As a small drive chain wears, its shaft has to be moved to keep it tight. Design the bearing holder that allows this; one sits at each end of the shaft, and both must be turned together from outside.

The bearing is 7 × 19 × 6 mm and is pressed on the shaft. The aluminium housing offers a round seat of 28 mm diameter, 6 mm deep. Measured from the seat's centre on the housing's outer face, there are two M3 threads at 17 mm, on a line square to the chain. The bearing must lie in the 6 mm below that face. Above it, a circle of 42 mm is free.

The shaft's axis should move at least 4.5 mm along the chain, and stay where it is locked under 0.55 kN. The bearing must be removable.

A leg takes four, which makes 20 a year.

The holder is a flanged cup with the bearing's bore 3 mm off centre. Turning it moves the shaft, and two screws lock it. I turn it from 7075 and bore it off centre in a second chucking.

The body is 27.97 mm across. With 3 mm of throw, the thinnest wall beside the 19.01 mm bore is 1.5 mm, and the housing backs it all round. More throw would cut into that wall.

Two slots on a 17 mm radius let the cup turn through 140°. From the middle, 70° each way moves the axis 3 × sin 70° = 2.8 mm, so 5.6 mm in all. Two 3 mm holes between the slots take a forked pin spanner, which reaches both cups of a shaft.

The flange is 41 mm across and 2 mm thick, and closes the bearing in. Its inside is relieved by 0.7 mm, so the inner ring turns free. A 4 mm hole lets a punch push on the shaft's end, which takes the bearing out with it.

The model, in build123d:

```python
"""Small eccentric."""

import math
from types import SimpleNamespace
from build123d import *

DECK = 7.5  # thickness of ribs and bosses
LEAD_IN = 0.4
LARGE_ECCENTRIC = SimpleNamespace(bearing=(10, 26, 8), throw=2, seat=33, depth=8, screws=19.5, flange=46, boss=19)  # 6000
PINION_ECCENTRIC = SimpleNamespace(bearing=(10, 14, 10), throw=LARGE_ECCENTRIC.throw, seat=25, depth=DECK, screws=16, flange=39, boss=15.5)  # needle bearing HK1010: 1.8 kN at push-off, C0 5.3 kN
SMALL_ECCENTRIC = SimpleNamespace(bearing=(7, 19, 6), throw=3, seat=28, depth=6, screws=17, flange=41, boss=16.5)  # 607
FLANGE, SLOT_ANGLE, SEAT_PLAY = 2, 140, 0.03
RELIEF, PUNCH_HOLE = 0.7, 4  # the cup's floor clears the inner ring, and a punch drives the bearing out
CLEAR = {2: 2.4, 3: 3.4, 6: 6.6}
PRESS, CUP_PLAY = 0.02, 0.01
CUT = Mode.SUBTRACT


def slab(sketch, z0, z1, mode=Mode.ADD):
    """The sketch extruded from level z0 to level z1."""
    return extrude(Pos(0, 0, z0) * sketch, z1 - z0, dir=(0, 0, 1), mode=mode)


def rounds(places, d, z0, z1, mode=Mode.ADD):
    with Locations(*[(x, y, (z0 + z1) / 2) for x, y in places]):
        Cylinder(d / 2, abs(z1 - z0), mode=mode)


def section(points):
    with BuildSketch(mode=Mode.PRIVATE) as sketch:
        with BuildLine():
            Polyline(*points, close=True)
        make_face()
    return sketch.sketch


def turned(profile, at=(0, 0), mode=Mode.ADD):
    """A profile of (radius, z) revolved about the z axis through at."""
    revolve(Pos(*at) * (Plane.XZ * section(profile)), Axis((*at, 0), (0, 0, 1)), mode=mode)


def seat(at, d, mouth, floor, lead=LEAD_IN):
    """A bore with a lead-in at its mouth."""
    inward = math.copysign(lead, floor - mouth)
    turned([(0, mouth), (d / 2 + lead, mouth), (d / 2, mouth + inward), (d / 2, floor), (0, floor)], at, CUT)


def arc_slot(at, radius, start, sweep, width):
    with BuildSketch(mode=Mode.PRIVATE) as sketch:
        with BuildLine(mode=Mode.PRIVATE) as path:
            CenterArc(at, radius, start, sweep)
        SlotArc(path.edge(), width)
    return sketch.sketch


SPANNER_HOLE = 3


def proud(size):
    """How far the bearing in this eccentric stands beyond the shell's face."""
    return size.bearing[2] - size.depth


def eccentric_profile(size):
    r, rim, top = (size.seat - SEAT_PLAY) / 2, size.flange / 2, proud(size) + FLANGE
    cap = [(r, FLANGE), (r, top - LEAD_IN), (r - LEAD_IN, top)] if proud(size) else []
    return [(r - LEAD_IN, -size.depth), (r, LEAD_IN - size.depth), (r, 0), (rim, 0), (rim, FLANGE - LEAD_IN), (rim - LEAD_IN, FLANGE), *cap]


def cup_bore(size):
    """The needle bearing is pressed in; the ball bearings slide."""
    return size.bearing[1] + (-PRESS if size is PINION_ECCENTRIC else CUP_PLAY)


size = SMALL_ECCENTRIC

bearing_at, floor = (0, -size.throw), proud(size)
top = floor + FLANGE
with BuildPart() as cup:
    turned([(0, -size.depth), *eccentric_profile(size), (0, top)])
    seat(bearing_at, cup_bore(size), -size.depth, floor)
    rounds([bearing_at], size.bearing[1] - 3.5, floor, floor + RELIEF, CUT)
    rounds([bearing_at], PUNCH_HOLE, floor, top, CUT)
    for side in (90, -90):
        slab(arc_slot((0, 0), size.screws, side - SLOT_ANGLE / 2, SLOT_ANGLE, CLEAR[3]), 0, FLANGE, CUT)
    rounds([(size.screws, 0), (-size.screws, 0)], SPANNER_HOLE, 0, FLANGE, CUT)

result = cup.part
```
